A hollow upright spindle, 40 mm across with a 20 mm bore, grips 19 mm steel rods that an operator lowers in from above; this part crowns the spindle and stops a spring-loaded release sleeve, whose top rim is 50 to 58 mm in diameter and pushes up with about 30 N. With the sleeve's upper position as datum, the spindle ends 16 mm above it and has two opposite radial holes 8 mm above it, whose floors are 14.8 mm from the axis, for loose pins 4 mm thick and 10 mm long; from each floor a 2.5 mm hole leads on into the spindle's bore. It turns at 25 rpm in mud and rain, gets knocked by rods, must come off on site without a press, and is made 100 times a year.

The knocks are the real load, not the spring. The cap is a cup bored 16 mm deep, so its 7 mm roof sits on the spindle's end and blows pass into the spindle instead of the pins.

It is turned from C45 and zinc plated. The outside is 58 mm, the same as the sleeve's rim, so the whole rim meets a flat face. The roof's 21 mm opening is 1 mm wider than the spindle's bore, so the rod runs on the spindle and not on the cap. A 6 mm chamfer takes off the exposed outer edge.

A 4.1 mm cross hole lets the two pins slide in by hand. It opens into a groove 4.2 mm wide and 3.5 mm deep. An O-ring in that groove keeps the pins from falling out, and peels off when the cap has to be removed. The seated pins end 0.7 mm below the groove's floor, out of reach of pliers, so a bent wire pushes them out from the spindle's bore through the 2.5 mm holes.

CAD program (build123d, mm):

```python
"""Chuck cap."""

import math
from build123d import *

LEFT = (0, 1, 0)
SPINDLE_D = 40
SPINDLE_BORE = 20
SPINDLE_ENDS = (30, 286)
SLEEVE_TOP = 270
CAP_PIN_Z = 278
CAP_PIN_HOLE = 4.1


def rounded(points, radii, closed):
    """A wire through the points, each corner rounded by its radius."""
    points, runs = [Vector(*p) for p in points], []
    for k, (p, r) in enumerate(zip(points, radii)):
        if not r or not closed and k in (0, len(points) - 1):
            runs.append((p, None, p))
            continue
        a, b = (points[k - 1] - p).normalized(), (points[(k + 1) % len(points)] - p).normalized()
        half = math.radians(a.get_angle(b)) / 2
        runs.append((p + a * r / math.tan(half), p + (a + b).normalized() * (r / math.sin(half) - r), p + b * r / math.tan(half)))
    edges = []
    for k, (start, middle, end) in enumerate(runs):
        if middle is not None:
            edges.append(Edge.make_three_point_arc(start, middle, end))
        onward = runs[(k + 1) % len(runs)][0]
        if (closed or k < len(runs) - 1) and (onward - end).length > 1e-6:
            edges.append(Edge.make_line(end, onward))
    return Wire(edges)


def outline(*corners, mode=Mode.ADD):
    """Sketch: a polygon of (x, y) or (x, y, radius)."""
    face = Face(rounded([c[:2] for c in corners], [c[2] if len(c) > 2 else 0 for c in corners], True))
    add(face if face.normal_at().Z > 0 else -face, mode=mode)


def boss(d, length, way, *starts, mode=Mode.ADD):
    add([Solid.make_cylinder(d / 2, length, Plane(s, z_dir=way)) for s in starts], mode=mode)


def bore(d, depth, way, *starts):
    boss(d, depth, way, *starts, mode=Mode.SUBTRACT)


def turned(*profile, plane=Plane.XY, mode=Mode.ADD):
    """A profile of (diameter, z) or (diameter, z, chamfer), revolved about the plane's z."""
    points = []
    for k, (d, z, *edge) in enumerate(profile):
        here = Vector(d / 2, z)
        beside = [Vector(p[0] / 2, p[1]) for p in (profile[k - 1], profile[(k + 1) % len(profile)])]
        points += [here + (p - here).normalized() * edge[0] for p in beside] if edge else [here]
    with BuildSketch(Plane(plane.origin, plane.x_dir, -plane.y_dir)) as section:
        outline(*[(p.X, p.Y) for p in points])
    revolve(section.sketch, Axis(plane.origin, plane.z_dir), mode=mode)


with BuildPart() as p:
    top, pin = SPINDLE_ENDS[1] - SLEEVE_TOP, CAP_PIN_Z - SLEEVE_TOP
    turned((SPINDLE_D + 0.1, 0, 0.5), (58, 0, 0.5), (58, pin - 2.1), (51, pin - 2.1), (51, pin + 2.1), (58, pin + 2.1), (58, top + 7, 6), (SPINDLE_BORE + 1, top + 7), (SPINDLE_BORE + 1, top), (SPINDLE_D + 0.1, top))
    bore(CAP_PIN_HOLE, 60, LEFT, (0, -30, pin))

result = p.part
```
